Rain must not enter a robot's hull under its sloping front cover, which closes to a gap of 2 mm above the hull's rim. The rim consists of two 4 mm wall edges with outer faces 256 mm apart, and of a 4 mm front plate whose outer face is 294 mm down the slope from the crease where the slope begins; at the crease, the next seal's two side strips arrive, each 7.4 mm wide with its outer edge 127.4 mm from the middle. The slope falls at 15 degrees, but the front plate's top is cut level, so the gap there grows from 2 mm at the plate's outer face to 3 mm at its inner face. The cover's skirts hang 1 mm outside the walls, the cover comes off for service, and 20 seals are needed a year.

The seal has to fill a 2 mm gap on thin edges and survive repeated opening. It is closed-cell foam, which takes up no water, 3 mm thick, so the cover squeezes it by a third on the side walls.

It is a U that is open at the crease, where it butts against the next seal's strips with the same width and the same outer edge. Each side is 7.4 mm wide: it covers 3.4 mm of the wall's edge and reaches 4 mm inward. The outer edge stays 0.6 mm inside the wall's face, so the cover's skirts do not catch it. The front strip is 8 mm wide and ends within about 1 mm of the front plate's outer face.

On a front plate with a level top, the seal cannot be relied on: the foam is squeezed by only 0.7 mm at its outer edge, and not at all at the plate's inner face. I therefore ask the plate's designer to cut the plate 1.1 mm higher (4 mm x tan 15 degrees), and to have its top dressed to the slope, flush with the walls, once the hull is welded. The gap is then 2 mm there too, and the foam is squeezed by a third all round. The seal is drawn for that plate, with one thickness throughout.

Cutting the U in one piece from sheet avoids joints at the two front corners, where water running down the slope collects. It is glued to the rim, so it stays in place when the cover comes off.

The model, in CadQuery:

```python
"""Nose seal."""

import cadquery as cq

FOAM = 3
HULL_Y = 128
SLOPE_LENGTH = 294

seal = (
    cq.Workplane("XY")
    .box(SLOPE_LENGTH, 2 * (HULL_Y - 0.6), FOAM, centered=(False, True, False))
    .cut(
        cq.Workplane("XY").box(
            SLOPE_LENGTH - 8, 2 * (HULL_Y - 8), FOAM, centered=(False, True, False)
        )
    )
)

result = seal
```
